Between a toy rover's wing and its solar panel lies this small support plate. The wing ends in an upright tab, 10 mm long across the rover, 2 mm thick and 1.8 mm tall, with a 1.2 mm wide slit down its middle for a screw to spread; the tab's middle is the datum. The panel is 55 × 55 mm, weighs 13 g, and is centred 6 mm outboard and 3 mm behind. Two solder terminals, 3.5 mm across and 1.5 mm tall, stick out of its underside at 14 and 20 mm behind the datum. If the 92 g rover is lifted by the panel's rear edge, 0.9 N acts 30.5 mm behind. Double-sided foam tape 1.5 mm thick is in the kit, as is a 2 × 5 mm screw with a 4.8 mm flange and a 1.3 mm high head. 40,000 are needed a year.

The panel has no holes, so it is taped, and the pad's job is to give the tape area. At 29 × 19 mm it does so and still ends 9.5 mm behind the middle of the wing's tab, 2.7 mm short of the first terminal.

One slot in the middle, 9.95 × 2 mm, takes the wing's tab. A screw driven into the tab from above clamps the pad; its 1.3 mm head fits within the 1.5 mm tape. The pad is laser-cut from 2 mm plywood, with 1.5 mm corners.

The single slot is the weak point. Lifting by the panel's rear edge puts 0.9 × 30.5 = 27 N mm on a joint only 2 mm thick fore and aft, which has to be tested. A hard press on that edge would break it loose.

The model, in OpenSCAD:

```openscad
// Panel pad.

$fn = 96;

PLY = 2;  // set to the measured thickness of each batch: the slots follow it
TAB = 10;
TAB_PRESS = 0.05;  // a slot is this much shorter than its tab
PAD_L = 29;
PAD_W = 19;
PAD_R = 1.5;

eps = 0.01;

// Slots for tabs of that width, to be cut from a sheet.
module slots(places, heading, tab) {
    for (p = places)
        translate([p[0], p[1], -eps])
            rotate([0, 0, heading])
                linear_extrude(PLY + 2 * eps)
                    square([tab - TAB_PRESS, PLY], center = true);
}

difference() {
    linear_extrude(PLY)
        offset(r = PAD_R)
            square([PAD_L - 2 * PAD_R, PAD_W - 2 * PAD_R], center = true);
    slots([[0, 0]], 0, TAB);
}
```
